Closing a drone's autopilot from above, this cover rests at z = 1.2 on a 40 mm square floor and holds down a 37.2 mm square board whose top is at 4.2; screws of 1.7 mm come up 16.1 mm from both centrelines, at every corner but -x, -y, and reach z = 9.5. Latching plugs, 6.25 mm wide for four ways, 8.75 for six and 10 for seven, enter at the board's top and need a fingernail's room above: four-way at the front (-y) at x = -11.6 and -2 and at the rear at x = ±5, seven-way at +x at y = -4.8, six-way at +x at y = 7.9 and at -x at y = 7 and -5.4. A USB receptacle, 8.9 × 3.2 mm with corners of 1.2 mm radius, stands on the board's top and lies flush in the front at x = 8.2, in the hollowed top of a floor tongue 10.9 mm wide and 5.05 high; 200 a year.

Nine openings in four walls would need slides on every side of a mould. At 200 a year the cover is sintered from PA12 and painted.

The shell is 40 mm square with 1.1 mm walls and roof, and its top is at 12 mm. Each plug window is 0.6 mm wider than its plug and 5.2 mm high, so a fingernail can press the latch. Between plug windows at least 2.7 mm of wall remains. The narrowest web, 1.1 mm, is beside the USB notch.

The receptacle reaches the outer face, so a closed hole could not pass over it. The wall is therefore notched from below, 11.3 mm wide, and the floor's tongue fills the notch. The opening itself clears the receptacle by 0.35 mm, and by almost 0.2 mm at its corners.

Three square bosses run from the roof down to the board and press it onto the floor's posts. They merge with the corner walls, and their 1.4 mm pilots give the screws 5.3 mm of thread.

The part in CadQuery (millimetres):

```python
"""Autopilot cover."""

import cadquery as cq

BOARD_T = 1.2
PILOT_W = 40
PILOT_H = 12
PILOT_WALL = 1.1
PILOT_FLOOR, PILOT_BOARD_Z, PILOT_BOARD_W, PILOT_SCREW = 1.2, 3, 37.2, 16.1
PILOT_17 = 1.4
PORTS = {  # JST GH, which latches: ways, the side it faces (0 front, 90 +x, 180 rear, 270 -x), place along that side
    "receiver": (4, 0, -11.6), "telemetry": (4, 0, -2), "motors A": (4, 180, -5), "motors B": (4, 180, 5),
    "splitter": (6, 270, -7), "spare": (6, 270, 5.4),
    "power": (7, 90, -4.8), "gps": (6, 90, 7.9)}  # the power plug alone has seven ways, and is too wide for every other port
PORT_PITCH = 1.25
PORT_INSET = 0.6
PORT_WINDOW_H = 5.2
PLUG_OUT = 3.1
USB_X = 8.2
USB = (8.9, 7.3, 3.2)
USB_PLAY, USB_TONGUE_W, USB_TONGUE_H = 0.35, 10.9, 0.85  # a tongue of the floor closes the cover under the receptacle


def plug_width(ways):
    return (ways + 1) * PORT_PITCH


PILOT_POST, *PILOT_SCREWS = [(x, y) for y in (-PILOT_SCREW, PILOT_SCREW) for x in (-PILOT_SCREW, PILOT_SCREW)]  # no screw under the receiver's port
PILOT_TOP = PILOT_BOARD_Z + BOARD_T


def port_place(name):
    """A socket's place on the autopilot's board."""
    _, side, along = PORTS[name]
    return cq.Location((0, 0, 0), (0, 0, 1), side) * cq.Location((along, PORT_INSET - PILOT_BOARD_W / 2, BOARD_T))


def case_cover(width, wall, z0, z1, board_top, screws):
    """The cover of a small case, with a boss at each screw that presses the board onto the floor's posts."""
    cavity = (
        cq.Workplane("XY", origin=(0, 0, z0))
        .rect(width - 2 * wall, width - 2 * wall)
        .extrude(z1 - z0 - wall)
        .edges("|Z").fillet(0.8)
    )
    reach = width / 2 - wall - abs(screws[0][0]) + 0.4
    centres = [(x * (1 + (reach - 2.1) / 2 / abs(x)), y * (1 + (reach - 2.1) / 2 / abs(y))) for x, y in screws]
    holes = (
        cq.Workplane("XY", origin=(0, 0, board_top))
        .pushPoints(screws)
        .circle(PILOT_17 / 2)
        .extrude(z1 - wall - board_top)
    )
    bosses = (
        cq.Workplane("XY", origin=(0, 0, board_top))
        .pushPoints(centres)
        .rect(reach + 2.1, reach + 2.1)
        .extrude(z1 - wall - board_top)
        .edges("|Z").fillet(1.2)
        .cut(holes)
    )
    return (
        cq.Workplane("XY", origin=(0, 0, z0))
        .rect(width, width)
        .extrude(z1 - z0)
        .edges("|Z").fillet(2)
        .faces(">Z").edges().chamfer(0.6)
        .cut(cavity)
        .union(bosses)
    )


def usb_window():
    """The opening round the USB receptacle, on the case's front."""
    return (
        cq.Workplane("XZ", origin=(USB_X, -PILOT_W / 2, PILOT_TOP + USB[2] / 2))
        .slot2D(USB[0] + 2 * USB_PLAY, USB[2] + 2 * USB_PLAY)
        .extrude(-PILOT_WALL)
    )


cover = case_cover(PILOT_W, PILOT_WALL, PILOT_FLOOR, PILOT_H, PILOT_TOP, PILOT_SCREWS)
for name, (ways, _, _) in PORTS.items():
    port = cq.Workplane("XY", origin=(0, -PLUG_OUT, 0)).box(
        plug_width(ways) + 0.6, PLUG_OUT, PORT_WINDOW_H, centered=(True, False, False))
    cover = cover.cut(port.val().moved(cq.Location((0, 0, PILOT_BOARD_Z)) * port_place(name)))
cover = cover.cut(usb_window())
tongue = cq.Workplane("XY", origin=(USB_X, -PILOT_W / 2, 0)).box(
    USB_TONGUE_W + 0.4, PILOT_WALL, PILOT_TOP + USB_TONGUE_H + 0.2, centered=(True, False, False))

result = cover.cut(tongue)
```
